This housing hangs at the end of a robot's forearm and holds the tool drive upright. Datum: where the vertical tool axis meets the level pivot axis; u forward, v toward the forearm, z up.

- Pivot axle: seat at v = 56, flange 80, pilot 34, six M5 on 58. The forearm's face turns at v = 67.
- Tool drive from below, seat at z = -44: eight M5 on 82, 93 across; a 62 square boss passes up inside.
- Motor on the boss: 60 square, z = -33 to 39, plugs reaching 38 forward. Its leads come in through the axle and need a slack loop.
- Levelling rod, 16 across, on an M12 pin at u = 55, z = 149; pin's seat at v = 5, rod's middle at v = 18. From the pin it runs back, anywhere between 43° downward and 82° upward.
- A removable lid.

Loads: 200 N at the tool, 300 N in the rod, 2.4 kN through the pivot in a stop. 300 a year.

A cup for the motor and an arm up to the rod are best cast as one, so no bolted joint lies between them. A356 in sand, with one core for the cup and the arm's inner side.

The cup is 116 across with 7 mm walls. Inside, 102 leaves 13 in front of the plugs and 11 between motor and axle wall for the lead loop. The floor is 9 thick, with a square opening that fits the drive's boss.

The rim falls 25° toward the forearm. Behind u = -22 it drops away at another 45°, because with the forearm 43° up the rod comes down over the cup's back.

The horn rises on the side away from the forearm, 14 thick, with 5 mm deep pockets that leave a zigzag rib. A boss at its tip reaches over to v = 5 for the pin.

At the axle a stop gives 2,400 × 0.056 = 134 N m, or 1.5 kN on the worst of six M5 screws.

The model, in build123d:

```python
"""Wrist housing."""

import math
from collections import namedtuple
from functools import cache
from build123d import *

WRIST_V = -62
ROD_V = -44
FRONT_PIN = (55, 149)  # the levelling rod's pin: u and z from the pivot axis
PITCH = {3: 0.5, 4: 0.7, 5: 0.8, 6: 1, 8: 1.25, 10: 1.5, 12: 1.75, 32: 1.5}
TAP_DRILL = {3: 2.5, 4: 3.3, 5: 4.2, 6: 5, 8: 6.8, 10: 8.5, 12: 10.2, 32: 30.5}
CLEARANCE = {3: 3.4, 4: 4.5, 5: 5.5, 6: 6.6, 8: 9, 10: 11}
POINT = 140  # drill point
LEAD_IN = 0.5
EDGE_BREAK = 0.5
PORT_D, PORT_PITCH = 10, 1  # grease ports for DIN 908 plugs
DRAFT, STOCK = 1.5, 2.5  # sand castings
Bolts = namedtuple("Bolts", "size across angles")  # screws on a bolt circle
Recess = namedtuple("Recess", "on d depth over fit boss spots", defaults=(0, 0, False, 0, ((0, 0),)))  # round cut: depth under its plane, and over it
Window = namedtuple("Window", "on w h r depth over", defaults=(0,))  # cut with four round corners
Holes = namedtuple("Holes", "on spots kind size depth over", defaults=(0,))
Rim = namedtuple("Rim", "on d")  # the broken edge of a round face
Arris = namedtuple("Arris", "on long")  # a straight broken edge, on its plane's x axis


def evenly(count, start=0):
    return tuple(start + 360 * k / count for k in range(count))


def polar(radius, angle):
    return radius * math.cos(math.radians(angle)), radius * math.sin(math.radians(angle))


def spots(circle):
    return tuple(polar(circle.across / 2, angle) for angle in circle.angles)


def top(z, x=0, y=0):
    return Plane((x, y, z), (1, 0, 0), (0, 0, 1))


def bottom(z, x=0, y=0):
    return Plane((x, y, z), (1, 0, 0), (0, 0, -1))


def near(y, x=0, z=0):
    return Plane((x, y, z), (1, 0, 0), (0, -1, 0))


def far(y, x=0, z=0):
    return Plane((x, y, z), (1, 0, 0), (0, 1, 0))


Wave = namedtuple("Wave", "outer pilot output flange back spline cam case_screws out_screws ratio")
FLANGE_GEAR = Wave(93, 72, 52, (25, 34), 38, 50, 11, Bolts(5, 82, evenly(8, 22.5)), Bolts(6, 32, evenly(8)), 50)  # size 20
PIN_D = 12
PIN_FOOT = 16
PIN_COLLAR_T = 5
ROD_END_B = 16
PIN_SEAT = ROD_END_B / 2 + PIN_COLLAR_T  # from the rod's middle to the face that carries its pin
CUP_D, CUP_WALL, CUP_BOTTOM, CUP_FLOOR, CUP_TOP, CUP_SLOPE = 116, 7, -44, 9, 59, 25
HORN_OUT, HORN_IN, HORN_HALF, HORN_TIP, HORN_EDGE = -47, -33, 33, 18, 2.5
HORN_BACK, HORN_FRONT = ((-33, 45), (-14, 113)), ((33, 60), (41, 101))  # where each edge starts to curve, and a point on the curve
ZIGZAG = [(-27, -36), (27, -25), (-27, -5), (27, 15), (-27, 35), (28, 55), (-22, 76), (33, 94), (-6, 114), (50, 134)]
RIB, RIB_DEEP, HORN_DIMPLE = 5, 5, (17, -33, 8)
PAD_D, PAD_IN, PAD_OUT = 76, 41, 56  # seat of the axle
LID_SCREWS = ((48, -15), (40, 32))
FLAP_SCREWS = ((-51.5, -15), (-43, 32))
LID_FOLD, LID_BEND = -22, 45  # behind this line the cup falls away under the top rod
COLLAR_BOSS = 62
COLLAR_BOSS_R = 8
AXLE_FLANGE = 80
AXLE_PILOT = 34
AXLE_SCREWS = Bolts(5, 58, evenly(6))


def turned(outline, axis=Axis.Z):
    """A solid of revolution from (radius, height) corners."""
    with BuildPart() as solid:
        with BuildSketch(Plane.XZ):
            Polygon(*outline, align=None)
        revolve(axis=axis)
    return solid.part


def drill_depth(holes):
    """How far a hole has its drill's full diameter."""
    return holes.depth + {"tap": 2.5 * PITCH.get(holes.size, 0), "blind port": 3 * PORT_PITCH, "ream": 1.5}.get(holes.kind, 0)


def point(d):
    return d / 2 / math.tan(math.radians(POINT / 2))


def cutter(feature):
    """What one spot of a machined feature takes away. Threads are plain, at the major diameter."""
    if isinstance(feature, Arris):
        with BuildPart() as vee:
            with BuildSketch(Plane.YZ):
                Polygon((0, -EDGE_BREAK), (2 * EDGE_BREAK, EDGE_BREAK), (-2 * EDGE_BREAK, EDGE_BREAK), align=None)
            extrude(amount=feature.long / 2, both=True)
        return vee.part
    if isinstance(feature, Rim):
        r = feature.d / 2
        return turned([(r - 2 * EDGE_BREAK, EDGE_BREAK), (r + EDGE_BREAK, -2 * EDGE_BREAK), (r + EDGE_BREAK, EDGE_BREAK)])
    over, deep = feature.over, -feature.depth
    if isinstance(feature, Window):
        with BuildPart() as window:
            with BuildSketch(top(deep)):
                if 2 * feature.r < feature.h:
                    RectangleRounded(feature.w, feature.h, feature.r)
                else:
                    SlotOverall(feature.w, feature.h)
            extrude(amount=over - deep)
        return window.part
    if isinstance(feature, Recess):
        r, inner = feature.d / 2, feature.boss / 2
        mouth = [(r, -LEAD_IN), (r + LEAD_IN, 0)] if feature.fit and not over else [(r, over)]
        return turned([(inner, deep), (r, deep), *mouth, (inner, over)])
    r = (CLEARANCE[feature.size] if feature.kind == "clear" else feature.size) / 2
    floor = [(0, deep), (r, deep)]
    if feature.kind in ("tap", "blind port", "ream"):
        drill, reach = {"tap": TAP_DRILL.get(feature.size), "blind port": PORT_D - PORT_PITCH, "ream": round(feature.size) - 0.2}[feature.kind], -drill_depth(feature)
        floor = [(0, reach - point(drill)), (drill / 2, reach), (drill / 2, deep), (r, deep)]
    if feature.kind == "drill":
        floor = [(0, deep - point(feature.size)), (r, deep)]
    return turned([*floor, (r, over), (0, over)])


def places(feature):
    return [feature.on.location * Pos(x, y) for x, y in getattr(feature, "spots", ((0, 0),))]


def machine(features):
    """Cuts recesses, windows and holes out of the part that is being built."""
    for feature in features.values():
        tool = cutter(feature)
        add([place * tool for place in places(feature)], mode=Mode.SUBTRACT)


def outline_on(shape, plane):
    """The outer edge of the shape's largest face on that plane."""
    faces = [face for face in shape.faces().filter_by(plane) if abs(plane.to_local_coords(face.center()).Z) < 0.01]
    return max(faces, key=lambda face: face.area).outer_wire()


def tapped(on, circle, depth):
    return Holes(on, spots(circle), "tap", circle.size, depth)


CUP_RIM = Plane(Pos(0, 0, CUP_TOP) * Rot(-CUP_SLOPE, 0, 0))
CUP_SHOULDER = Plane(Pos(0, HORN_IN + 0.5, CUP_TOP - (HORN_IN + 0.5) * math.tan(math.radians(CUP_SLOPE))) * Rot(2 * DRAFT, 0, 0))  # beside the horn
FLAP = Pos(LID_FOLD, 0, 0) * Rot(0, -LID_BEND, 0)  # from the rim's plane to that of the lid's flap
CUP_FLAP = Plane(CUP_RIM.location * FLAP)


def onto(plane, u, v):
    """Where a spot of the wrist's plan lies on a sloping plane, in that plane's coordinates."""
    drop = (Vector(u, v) - plane.origin).dot(plane.z_dir) / plane.z_dir.Z
    return tuple(plane.to_local_coords(Vector(u, v, -drop)))[:2]


def horn_outline():
    (back, back_via), (front, front_via) = HORN_BACK, HORN_FRONT
    tip = [(FRONT_PIN[0] + x, FRONT_PIN[1] + y) for x, y in (polar(HORN_TIP, angle) for angle in (122, 40, -42))]
    with BuildSketch() as outline:
        with BuildLine():
            Polyline(back, (-HORN_HALF, CUP_BOTTOM - 5), (HORN_HALF, CUP_BOTTOM - 5), front)
            ThreePointArc(front, front_via, tip[2])
            ThreePointArc(*tip)
            ThreePointArc(back, back_via, tip[0])
        make_face()
    return outline.sketch


@cache
def wrist_skin():
    with BuildPart() as skin:
        with BuildSketch(top(CUP_BOTTOM)):
            Circle(CUP_D / 2)
            with Locations((0, HORN_OUT + 1)):
                Rectangle(CUP_D, CUP_D, align=(Align.CENTER, Align.MAX), mode=Mode.SUBTRACT)
        extrude(amount=3 * CUP_TOP)
        with BuildSketch(far(0)):
            Circle(PAD_D / 2 + 1.5)
        extrude(amount=PAD_OUT + STOCK + 0.5, taper=DRAFT)
        split(bisect_by=CUP_RIM, keep=Keep.BOTTOM)
        split(bisect_by=CUP_SHOULDER, keep=Keep.BOTTOM)
        split(bisect_by=CUP_FLAP, keep=Keep.BOTTOM)
        split(bisect_by=Plane(CUP_RIM.location * Pos(LID_FOLD, 0, -0.4) * Rot(0, -LID_BEND / 2, 0)), keep=Keep.BOTTOM)  # room for the lid's bend
        split(bisect_by=Plane(CUP_SHOULDER.location * Pos(LID_FOLD, 0, 0) * Rot(0, -LID_BEND - 2 * DRAFT, 0)), keep=Keep.BOTTOM)
        horn = extrude(near(HORN_IN) * horn_outline(), amount=HORN_IN - HORN_OUT, taper=2 * DRAFT, mode=Mode.PRIVATE)
        add(horn.fillet(HORN_EDGE, horn.faces().sort_by(Axis.Y)[0].edges()))
        split(bisect_by=top(CUP_BOTTOM), keep=Keep.TOP)
        with BuildSketch(far(HORN_IN, *FRONT_PIN)):  # the boss that reaches over to the top rod
            Circle(HORN_TIP - 0.5)
        extrude(amount=ROD_V - WRIST_V - PIN_SEAT - HORN_IN + STOCK, taper=1)
        with BuildSketch(near(HORN_OUT)) as pockets:  # what they leave is the zigzag rib
            for triangle in zip(ZIGZAG, ZIGZAG[1:], ZIGZAG[2:]):
                add(offset(Polygon(*triangle, align=None, mode=Mode.PRIVATE), -RIB / 2, mode=Mode.PRIVATE))
            fillet(pockets.vertices(), 1.5)
            with Locations(HORN_DIMPLE[:2]):
                Circle(HORN_DIMPLE[2] / 2)
        extrude(amount=-RIB_DEEP, taper=8, mode=Mode.SUBTRACT)
    return skin.part


LID_SPOTS, FLAP_SPOTS = (tuple(onto(plane, *spot) for spot in screws) for plane, screws in ((CUP_RIM, LID_SCREWS), (CUP_FLAP, FLAP_SCREWS)))


@cache
def wrist_room():
    with BuildPart() as room:
        with BuildSketch(top(CUP_BOTTOM + CUP_FLOOR)):
            Circle(CUP_D / 2 - CUP_WALL)
            with Locations((0, HORN_IN + 0.5)):
                Rectangle(CUP_D, PAD_IN - HORN_IN - 0.5, align=(Align.CENTER, Align.MIN), mode=Mode.INTERSECT)
            with Locations(*[(side * 0.98 * u, v - 2) for u, v in LID_SCREWS for side in (1, -1)]):
                Circle(6.5, mode=Mode.SUBTRACT)
        extrude(amount=2 * CUP_TOP + 10)
    return room.part


HORN_FACE = far(ROD_V - WRIST_V - PIN_SEAT, *FRONT_PIN)
WRIST_CUTS = {
    "motor opening": Window(bottom(CUP_BOTTOM), COLLAR_BOSS + 0.1, COLLAR_BOSS + 0.1, COLLAR_BOSS_R, CUP_FLOOR + 0.5),
    "reducer screws": Holes(bottom(CUP_BOTTOM), spots(FLANGE_GEAR.case_screws), "tap", 5, CUP_FLOOR + 2),
    "axle face": Recess(far(PAD_OUT), AXLE_FLANGE + 6, over=5),
    "axle pilot": Recess(far(PAD_OUT), AXLE_PILOT, PAD_OUT - PAD_IN + 0.5, fit=True),
    "axle screws": tapped(far(PAD_OUT), AXLE_SCREWS, 11),
    "pin seat": Recess(HORN_FACE, 2 * HORN_TIP + 4, over=4),
    "pin thread": Holes(HORN_FACE, ((0, 0),), "tap", PIN_D, PIN_FOOT + 3),
    "lid screws": Holes(CUP_RIM, LID_SPOTS, "tap", 3, 7.5),
    "flap screws": Holes(CUP_FLAP, FLAP_SPOTS, "tap", 3, 7.5),
}

with BuildPart() as wrist:
    add(wrist_skin())
    add(wrist_room(), mode=Mode.SUBTRACT)
    machine(WRIST_CUTS)
    chamfer(outline_on(wrist.part, bottom(CUP_BOTTOM)).edges(), EDGE_BREAK)

result = wrist.part
```
